This is the outer beam of a lift arm, with 141 kg on its end. It runs level from a round elbow housing of 127 mm diameter to a 15 mm thick end plate, 76.2 mm square, whose outer face is 1,135 mm from the elbow's axis; both are welded on. Seen outward from the elbow, a bundle of air hoses up to 15 mm thick comes round the housing on the left side, should be sheltered for most of its way, and has to come out again before an air reservoir on that same side. The reservoir's M5 screws are 798 and 972 mm from the axis, 22 mm above and 10 mm below mid-height, and a hose coupling's are at 1,037 and 1,091 mm, 22 mm above and below. The gripper needs an opening underneath, about 1,064 mm out. Sixty a year.

The end plate's size suggests a 76.2 mm square tube, and its hollow shelters the hoses. I use S355 with a 4.8 mm wall, sawn to end at 1,120 mm. The inner end is coped to the housing's 63.5 mm radius, so the weld has no gap to bridge.

The hoses enter and leave through two slots in the left wall, at 150 and 620 mm. Each is 80 × 24 mm: long, so that the bundle can slip in at a shallow angle. They lie at mid-height, where bending is least.

A 22 mm hole in the underside, 118 mm out, is the weakest section, since the first slot begins there too. There 1,383 N × 1.02 m = 1.4 kN m, and the remaining 23.6 cm³ bear about 60 MPa. The gripper's opening, 55 × 25 mm, is near the end, where there is hardly any moment. The M5 holes are tapped straight into the wall.

The model, in build123d:

```python
"""Forearm tube."""

from build123d import *

FLANGE_Z = 2394
FLANGE_T = 19
SPINDLE_Z = FLANGE_Z + 2 * FLANGE_T
NECK_H = 29
SLEW_END = 26
SLEW_HOUSING_L = 219
SLEW_SPINDLE_L = NECK_H + SLEW_HOUSING_L + SLEW_END
TUBE_R = 6
ELBOW_HOUSING_D = 127
FOREARM_W = 76.2
FOREARM_WALL = 4.8
FOREARM_REACH = 1135
TIP_T = 15
ROOT_HOLE_X, ROOT_HOLE_D, TOOL_X, TOOL_SLOT_L, TOOL_SLOT_W = 118, 22, 1064, 55, 25
SIDE_SLOTS, SIDE_SLOT_L, SIDE_SLOT_W = (150, 620), 80, 24
VALVE_SCREW = 5
SMALL_SCREWS = [(-12, -25), (12, 25)]
SETTER_SCREWS = [(-12, -39), (12, 39)]
MANIFOLD_SCREWS = [(-23, -15), (23, 15)]
DISTRIBUTOR_SCREWS = [(-16, -22), (16, 22)]
SELECTOR_SCREWS = [(0, -19), (0, 19)]
LIFT_VALVE_SCREWS = [(-16, -37), (16, 37)]
TANK_SCREWS = [(-16, -87), (16, 87)]
COUPLING_SCREWS = [(-22, -27), (22, 27)]
LIMIT_SCREWS = [(-12, -25), (0, 25)]
PANEL_COLUMN, LOW_ROW, HIGH_ROW = 46, -72, 60
MANIFOLD_AT = (0, -146)
EMPTY_AT, LOADED_AT, SUPPLY_MONITOR_AT = ((k * PANEL_COLUMN, LOW_ROW) for k in (1, 0, -1))
GATE_AT, RESET_AT, STOP_AT = ((k * PANEL_COLUMN, HIGH_ROW) for k in (1, 0, -1))
PANEL_MOUNTS = [(MANIFOLD_AT, MANIFOLD_SCREWS), (EMPTY_AT, SETTER_SCREWS), (LOADED_AT, SETTER_SCREWS),
                *((at, SMALL_SCREWS) for at in (SUPPLY_MONITOR_AT, GATE_AT, RESET_AT, STOP_AT))]
SWIVEL_LUG_Z = 16
ARM_SCREWS = [(-35, 26), (35, 26)]
ARM_Z = SPINDLE_Z + SLEW_SPINDLE_L + SWIVEL_LUG_Z
DISTRIBUTOR_AT, LIFT_VALVE_AT, SELECTOR_AT, PILOT_MONITOR_AT, LIMIT_AT = (45, 2880), (45, 2975), (-30, 2880), (-6, 2945), (-50, 3004)
HEAD_MOUNTS = [((0, ARM_Z), ARM_SCREWS), (DISTRIBUTOR_AT, DISTRIBUTOR_SCREWS), (SELECTOR_AT, SELECTOR_SCREWS),
               (PILOT_MONITOR_AT, SMALL_SCREWS), (LIFT_VALVE_AT, LIFT_VALVE_SCREWS), (LIMIT_AT, LIMIT_SCREWS)]
TANK_AT, COUPLING_AT = (-6, 885), (0, TOOL_X)
FOREARM_MOUNTS = [(TANK_AT, TANK_SCREWS), (COUPLING_AT, COUPLING_SCREWS)]
PANEL_HOLES, VALVE_HOLES, FOREARM_HOLES = ([(y + u, z + v) for (y, z), holes in mounts for u, v in holes] for mounts in (PANEL_MOUNTS, HEAD_MOUNTS, FOREARM_MOUNTS))


def tube_section(width, height, wall, radius, x):
    """A rectangular tube's section across the x axis."""
    with BuildSketch(Plane.YZ.offset(x)) as section:
        RectangleRounded(width, height, radius)
        RectangleRounded(width - 2 * wall, height - 2 * wall, radius - wall, mode=Mode.SUBTRACT)
    return section.sketch


with BuildPart() as part:
    extrude(tube_section(FOREARM_W, FOREARM_W, FOREARM_WALL, TUBE_R, 0), FOREARM_REACH - TIP_T)
    Cylinder(ELBOW_HOUSING_D / 2, 2 * FOREARM_W, mode=Mode.SUBTRACT)
    with BuildSketch():
        with Locations((ROOT_HOLE_X, 0)):
            Circle(ROOT_HOLE_D / 2)
        with Locations((TOOL_X, 0)):
            SlotOverall(TOOL_SLOT_L, TOOL_SLOT_W)
    extrude(amount=-FOREARM_W, mode=Mode.SUBTRACT)
    with BuildSketch(Plane.XZ):
        with Locations(*[(x, 0) for x in SIDE_SLOTS]):
            SlotOverall(SIDE_SLOT_L, SIDE_SLOT_W)
        with Locations(*[(x, -down) for down, x in FOREARM_HOLES]):
            Circle(VALVE_SCREW / 2)
    extrude(amount=-FOREARM_W, mode=Mode.SUBTRACT)

result = part.part
```
